This is the turning upper half of the round housing under a robot's camera, there to keep grit off a gear and bearing. Heights are from the deck. It lies on a 61 mm turntable at 22.9 mm, and the camera's yoke stands on top of it at 25.5 mm. Three 4.2 mm standoffs pass through at (−6, −18), (−12.5, 15.5) and (11, 22.5) mm from the axis. A nut in the middle measures 22 mm over its corners. The fixed lower half is 78 mm across and 12.4 mm high, with a lip of 71.4 mm diameter rising to 15 mm. A hand may lean on the part with 200 N, outdoors. Quantity: 100 a year.

Turntable and yoke fix the top at 2.6 mm thick. The skirt follows the lower half's 78 mm diameter and stops 0.8 mm above it.

With a 2.4 mm wall, the skirt runs 0.9 mm outside the fixed lip and overlaps it by 1.8 mm. Grit then has to turn a corner and climb to get in, and nothing rubs.

The top overhangs the turntable by 8.5 mm. If the whole 200 N sat round the rim, the bending stress would be 200 × 8.5 / 216 = 8 MPa, low for solid ASA. A push on one side only stresses it more, but the skirt can then come down on the lower half.

A 23 mm bore clears the nut. The three 4.4 mm holes fit closely enough to centre the cap on the standoffs, and are countersunk below to find them. ASA stands sunlight. The cap is printed solid, upside down on its flat top, so no support is needed.

The model, in build123d:

```python
"""Drum cap. z = 0 is the top."""

from build123d import *

SHEET = 2.66
DRUM_R, DRUM_H, DRUM_SPLIT, DRUM_GAP = 39, 25.5, 12.4, 0.8
DRUM_WALL = 2.4
DRUM_STANDOFF_L = 16
RETAINER_Z = DRUM_STANDOFF_L - SHEET
BEARING_T = 5
RETAINER_T = 0.91
BEARING_Z = RETAINER_Z + RETAINER_T
TABLE_T = 2.5
TABLE_HUB_H = 1.15
TABLE_Z = BEARING_Z + BEARING_T + TABLE_HUB_H
CAP_T, CAP_BORE, STANDOFF_CLEAR = DRUM_H - TABLE_Z - TABLE_T, 23, 4.4
TILT_AHEAD = 4
YOKE_SCREWS = [(-6, -14), (-12.5, 19.5), (11, 26.5)]
TABLE_STANDOFFS = [(x, y - TILT_AHEAD) for x, y in YOKE_SCREWS]  # locate cap and yoke, and take the screws' preload
HIGH = (Align.CENTER, Align.CENTER, Align.MAX)

with BuildPart() as cap:
    Cylinder(DRUM_R, DRUM_H - DRUM_SPLIT - DRUM_GAP, align=HIGH)
    chamfer(cap.edges().group_by(Axis.Z)[-1], 0.5)
    with Locations((0, 0, -CAP_T)):
        Cylinder(DRUM_R - DRUM_WALL, DRUM_H, align=HIGH, mode=Mode.SUBTRACT)
    Hole(CAP_BORE / 2)
    with Locations(Plane.YX.offset(CAP_T).location), Locations(*[(y, x) for x, y in TABLE_STANDOFFS]):
        CounterSinkHole(STANDOFF_CLEAR / 2, STANDOFF_CLEAR / 2 + 0.4, counter_sink_angle=90)

result = cap.part
```
